A rubber isolator stands inside each square leg of an optical table. This part is its seat.

- The leg's bore is 190 mm square with 5 mm corner radii. The seat is fixed in it, 75 mm below the rim.
- The rubber has a flat foot 140 mm in diameter. A skirt, 106 mm in diameter, reaches 7 mm below that foot. The seat must centre the skirt with a push fit, and nothing may hang out below.
- A 37 mm washer and its bolt are passed down through the middle of the seat after it is fixed.
- Load: 3,000 N from the rubber in use, up to 4,000 N when overloaded.
- It is coated together with the leg.
- 1,200 are needed a year.

A flat plate with one hole does the whole job, so it is laser-cut from 8 mm S235 and welded into the tube.

It measures 189.8 mm square, which leaves 0.1 mm a side to slide it down the bore. Its 8 mm corner radii clear the tube's 5 mm ones.

The 106 mm hole centres the skirt and lets the washer through. The plate is 8 mm thick, so the 7 mm skirt stays inside it. A ring 17 mm wide is left under the rubber's foot.

Strength: the rubber presses at a mean radius of 61.5 mm, 33.5 mm from the tube wall. As a ring 42 mm wide, the plate sees 4,000 × 33.5 / 2π / 447 mm³ = 48 MPa, well below the 235 MPa yield.

The part in CadQuery (millimetres):

```python
"""Leg cap."""

import cadquery as cq

SKIRT_D = 106
PLATE_T = 8
LEG_W = 200
LEG_WALL = 5
CAP_W, CAP_R = LEG_W - 2 * LEG_WALL - 0.2, 8  # the rubber's seat: cut to the bore of each batch of tube, welded in on a depth gauge

result = (
    cq.Workplane("XY")
    .box(CAP_W, CAP_W, PLATE_T, centered=(True, True, False))
    .edges("|Z")
    .fillet(CAP_R)
    .faces(">Z")
    .workplane(origin=(0, 0, PLATE_T))
    .hole(SKIRT_D)
)
```
